We need the piece between a robot arm that carries 180 kg and the customer's steel pedestal. Datum: the arm's turning axis and the pedestal's flat top, angles from the rear centre line.

- The arm's foot sits on top. It is 1,000 mm across with flats 850 apart, and bears only outside 800 mm diameter; inside that it is hollow by at least 4 mm.
- Eight M24 bolts come down through the foot on a 920 circle, 7° either side of each diagonal, and reach 29 mm below its face.
- Two 20 mm pins on the same circle, at 45° and 225°, locate the foot and must stand firmly in your part.
- Twelve M20 screws come up from the pedestal on an 830 circle, from 15° in steps of 30°.

A crash tilts the joint with 28 kN m and turns it with 22 kN m. The site is hosed down. 500 a year.

All screws meet the part from outside, so it can be a flat ring with threads right through. I cut it from S235 plate by plasma, 1,060 mm outside and 760 inside. That holds both bolt circles with metal to spare and weighs about 100 kg.

The M24 bolts set the thickness: 30 mm takes their full 29 mm of thread. In a crash the worst M24 sees 4 × 28 / (8 × 0.92) = 15 kN and the worst M20 4 × 28 / (12 × 0.83) = 11 kN, which is light for both.

The foot needs a flat seat, so the ring is faced on both sides. With the underside left as rolled, the seat would be spoilt: a plate this wide can bow by a millimetre or more, and the M20 screws would pull it flat on the pedestal and bend the faced top by as much. So I start from 35 mm plate, levelled to within 2 mm, take 3 mm off below and then face the top down to 30 mm. For the first cut the ring lies on shims: clamped flat, it would spring back bowed. The top is faced right to the bore, though nothing bears inside 800 mm diameter: a 2 mm bow would leave a rim that stays as cut up to 34 mm high, 4 mm above the seat, which is all the room the foot has. The two pin holes are reamed 0.02 under size for a press fit. Holes are drilled in a jig, so that any arm fits any pedestal. Paint protects the rest.

The model, in build123d:

```python
"""Pedestal ring."""

import math
from collections import namedtuple
from functools import cache
from build123d import *

FIT = 0.02
CUT = Mode.SUBTRACT
PITCH = {3: 0.5, 4: 0.7, 5: 0.8, 6: 1, 8: 1.25, 10: 1.5, 12: 1.75, 16: 2, 20: 2.5, 24: 3}


def polar(r, degrees):
    return r * math.cos(math.radians(degrees)), r * math.sin(math.radians(degrees))


def ring_of(circle, count):
    """Points on a pitch circle, half a step off the x axis."""
    return [polar(circle / 2, 360 * (k + 0.5) / count) for k in range(count)]


def corners(width, height, x=0, y=0, r=0):
    return [(x + i * width / 2, y + j * height / 2, r)[:3 if r else 2] for i, j in ((-1, -1), (1, -1), (1, 1), (-1, 1))]


def contour(points):
    """A closed wire through corners (x, y) or (x, y, radius)."""
    turns = []
    for before, here, after in zip([points[-1], *points], points, [*points[1:], points[0]]):
        p = Vector(*here[:2])
        u, v = (Vector(*before[:2]) - p).normalized(), (Vector(*after[:2]) - p).normalized()
        r, half = here[2] if len(here) > 2 else 0, math.radians(u.get_angle(v)) / 2
        turns.append((p + u * (r / math.tan(half)), p + (u + v).normalized() * (r / math.sin(half) - r), p + v * (r / math.tan(half))) if r else (p,))
    edges = []
    for turn, following in zip(turns, [*turns[1:], turns[0]]):
        if len(turn) == 3:
            edges.append(Edge.make_three_point_arc(*turn))
        if (following[0] - turn[-1]).length > 1e-6:
            edges.append(Edge.make_line(turn[-1], following[0]))
    return Wire(edges)


def sketch(outline):
    return Face(outline if isinstance(outline, Wire) else contour(outline))


def prism(outline, low, high, plane=Plane.XY, edge=0):
    """The outline drawn out from low to high; edge rounds the rims of both ends."""
    solid = Solid.extrude(plane.offset(low) * sketch(outline), plane.z_dir * (high - low))
    return solid.fillet(edge, [e for e in solid.edges() if abs((e @ 0 - e @ 1).dot(plane.z_dir)) < 1e-4]) if edge else solid


def slab(outline, low, high, plane=Plane.XY, mode=Mode.ADD, edge=0):
    add(prism(outline, low, high, plane, edge), mode=mode)


def spun(profile, plane=Plane.XY):
    """A half section (r, z) turned about the plane's normal."""
    return plane * Solid.revolve(Plane.XZ * sketch(profile), 360, Axis.Z)


def turned(profile, plane=Plane.XY, mode=Mode.ADD):
    revolve(plane * (Plane.XZ * sketch(profile)), Axis(plane.origin, plane.z_dir), mode=mode)


def band(inner, outer, low, high, edge=0):
    """The half section of a ring; edge, if given, breaks its corners."""
    a, b = inner / 2, outer / 2
    if not edge:
        return [(a, low), (b, low), (b, high), (a, high)]
    inside = [(a + edge, high), (a, high - edge), (a, low + edge), (a + edge, low)] if a else [(0, high), (0, low)]
    return [(b - edge, low), (b, low + edge), (b, high - edge), (b - edge, high), *inside]


Seat = namedtuple("Seat", "name plane d high inner fits mouth", defaults=(0, None, 0))
LEAD_IN, LEAD_IN_ANGLE = 1.5, 30
Flat = namedtuple("Flat", "name plane long wide high")
Holes = namedtuple("Holes", "name plane points d depth kind head lead pitch", defaults=("drill", None, 0, None))
Bolts = namedtuple("Bolts", "m circle count")


def pitch_of(h):
    return h.pitch or PITCH[h.d]


def hole_section(h):
    top = h.lead + 0.5
    mouth = [(0, top), (h.head[0] / 2, top), (h.head[0] / 2, -h.head[1]), (h.d / 2, -h.head[1])] if h.head else [(0, top), (h.d / 2, top)]
    if h.kind != "tap":
        return [*mouth, (h.d / 2, -h.depth), (0, -h.depth)]
    core, floor = (h.d - pitch_of(h)) / 2, -h.depth - 2 * pitch_of(h)
    return [*mouth, (h.d / 2, -h.depth), (core, -h.depth), (core, floor), (0, floor)]


def machined(seats=(), holes=()):
    """Cuts seats, flats and holes from the part in hand."""
    for s in seats:
        if isinstance(s, Flat):
            slab(corners(s.long, s.wide, r=min(10, s.wide / 2)), 0, s.high, s.plane, CUT)
        else:
            turned(band(s.inner, s.d, 0, s.high), s.plane, CUT)
            if s.mouth:
                r, flare = s.d / 2, math.tan(math.radians(LEAD_IN_ANGLE))
                turned([(r - flare, s.mouth - LEAD_IN - 1), (r + (LEAD_IN + 1) * flare, s.mouth + 1), (r - flare, s.mouth + 1)], s.plane, CUT)
    if holes:
        add([h.plane.location * Pos(*p) * tool for h in holes for tool in [spun(hole_section(h))] for p in h.points], mode=CUT)


FOOT_CIRCLE, FOOT_PAIR = 920, 7  # eight M24 in four pairs, each 7 degrees off a diagonal
FOOT_BOLTS = [polar(FOOT_CIRCLE / 2, 45 + 90 * k + s * FOOT_PAIR) for k in range(4) for s in (-1, 1)]
FOOT_PINS = ring_of(FOOT_CIRCLE, 4)
RING_D = 1060
RING_BORE = 760
RING_THICK = 30
RING_STOCK, RING_UNDER, RING_BOLTS = 2, 3, Bolts(20, 830, 12)  # plate of 35 is faced by so much above and below; the ring is screwed to the pedestal from below
RING_TOP = Plane.XY.offset(RING_THICK)
RING_HOLES = [Holes("foot bolts", RING_TOP, FOOT_BOLTS, 24, RING_THICK, "tap through"), Holes("locating pins", RING_TOP, FOOT_PINS[::2], 20 - FIT, RING_THICK, "ream"),
              Holes("pedestal bolts", RING_TOP, ring_of(*RING_BOLTS[1:]), RING_BOLTS.m, RING_THICK, "tap through")]
RING_FACES = [Seat("underside", Plane((0, 0, 0), z_dir=(0, 0, -1)), RING_D + 8, RING_UNDER + 1), Seat("top face", RING_TOP, RING_D + 8, RING_STOCK + 1)]


@cache
def make_pedestal_ring():
    with BuildPart() as ring:
        turned(band(RING_BORE, RING_D, -RING_UNDER, RING_THICK + RING_STOCK))
        machined(RING_FACES, RING_HOLES)
    return ring.part


result = make_pedestal_ring()
```
